The pedestal of a press-tending robot needs an upright body between its floor ring, which has a 1,160 mm bore and anchors on a 1,400 mm circle, and its concentric top plate, 1,198 mm across, whose underside lies 773 mm above the ring; both are weldable steel. In an emergency stop it passes down 35 kN·m of tilt and 10 kN·m of twist, and its bending may move the tool, 3.2 m out, by at most 0.1 mm. Inside, a cable strip 130 mm wide runs from wall to wall, 110 mm ahead of the centre and with its top 370 mm above the ring, and a fitter must reach the clamp on it with a hand and a 76 mm grommet, from a direction 60° to the left of the front; 150 are needed a year.

A closed round shell is stiff in tilt and twist alike, and at 150 a year it can be rolled from one laser-cut S355 strip, with no pattern to pay for.

I make it 1,206 mm outside with a 10 mm wall. It then stands wholly on the floor ring, and its outer face is 4 mm beyond the top plate's rim, which leaves a ledge for the weld. The stress is 35 kN·m / (π × 598² × 10) = 3 MPa. Stiffness matters more: the top tilts by about 0.02 mrad, or 0.06 mm at the tool.

The hand hole is 300 × 240 mm with 15 mm corners, cut while the plate is flat. Its centre is 530 mm up, so its lower edge lies 40 mm above the strip. The edges are broken by 0.3 mm for the fitter's arm. The rolled joint has a 1 mm root gap for its weld and stands at 90°, clear of the hole.

The part in build123d (millimetres):

```python
"""Pedestal drum."""

import math
from build123d import *

FOOT = 835  # the seats on top of the pedestal
STOCK = 3  # milled off the top plate at these seats, after welding


def oblong(x0, x1, y0, y1, radius=0):
    return [(x0, y0, radius), (x1, y0, radius), (x1, y1, radius), (x0, y1, radius)]


def outline(corners, z=0, inset=0):
    """The face inside (x, y, radius) corners, given anticlockwise, moved in all round by inset."""
    bends = []
    for k, (x, y, radius) in enumerate(corners):
        come = (Vector(x, y) - Vector(*corners[k - 1][:2])).normalized()
        go = (Vector(*corners[(k + 1) % len(corners)][:2]) - Vector(x, y)).normalized()
        turn = math.atan2(come.cross(go).Z, come.dot(go))
        inward = Vector(0, 0, 1).cross(come + go).normalized()
        tip = Vector(x, y, z) + inward * (inset / math.cos(turn / 2))
        r = max(radius - inset * math.copysign(1, turn), 2) if radius else 0
        leg, rise = r * abs(math.tan(turn / 2)), math.copysign(r / math.cos(turn / 2) - r, turn)
        bends.append((tip - come * leg, tip + inward * rise, tip + go * leg))
    edges = []
    for (start, middle, end), following in zip(bends, bends[1:] + bends[:1]):
        if (end - start).length > 1e-6:
            edges.append(Edge.make_three_point_arc(start, middle, end))
        if (following[0] - end).length > 1e-6:
            edges.append(Edge.make_line(end, following[0]))
    return Face(Wire(edges))


def lofted(sections, ruled=False):
    return Solid.make_loft([s.outer_wire() for s in sections], ruled)


ALONG_X = Plane.YZ.location  # its x, y, z are the piece's Y, Z, X
FLOOR_T = 30
DRUM_D, DRUM_T, DRUM_GAP = 1206, 10, 1
TOP_T = 35
TOP_SEAT = TOP_T - STOCK
DRUM_H = FOOT - FLOOR_T - TOP_SEAT
HAND_HOLE, HAND_HOLE_ANGLE, HAND_HOLE_Z, HAND_HOLE_EDGE = (300, 240, 15), 60, 530, 0.3  # its size is taken on the flat plate, and its height from the drum's foot


def hand_hole():
    """It is cut before the plate is rolled, so its sides point to the drum's centre."""
    width, height, radius = HAND_HOLE
    spread = math.tan(width / (DRUM_D - DRUM_T))
    mouths = [outline(oblong(-r * spread, r * spread, -height / 2, height / 2, radius), r) for r in (DRUM_D / 2 - 4 * DRUM_T, DRUM_D / 2 + DRUM_T)]
    return Pos(0, 0, HAND_HOLE_Z) * Rot(0, 0, HAND_HOLE_ANGLE) * ALONG_X * lofted(mouths, ruled=True)


with BuildPart() as drum:
    with BuildSketch():
        Circle(DRUM_D / 2)
        Circle(DRUM_D / 2 - DRUM_T, mode=Mode.SUBTRACT)
        with Locations((0, DRUM_D / 2)):
            Rectangle(DRUM_GAP, 3 * DRUM_T, mode=Mode.SUBTRACT)  # root gap of the welded seam
    extrude(amount=DRUM_H)
    add(hand_hole(), mode=Mode.SUBTRACT)
    chamfer([edge for wall in drum.faces() for rim in wall.inner_wires() for edge in rim.edges()], HAND_HOLE_EDGE)

result = drum.part
```
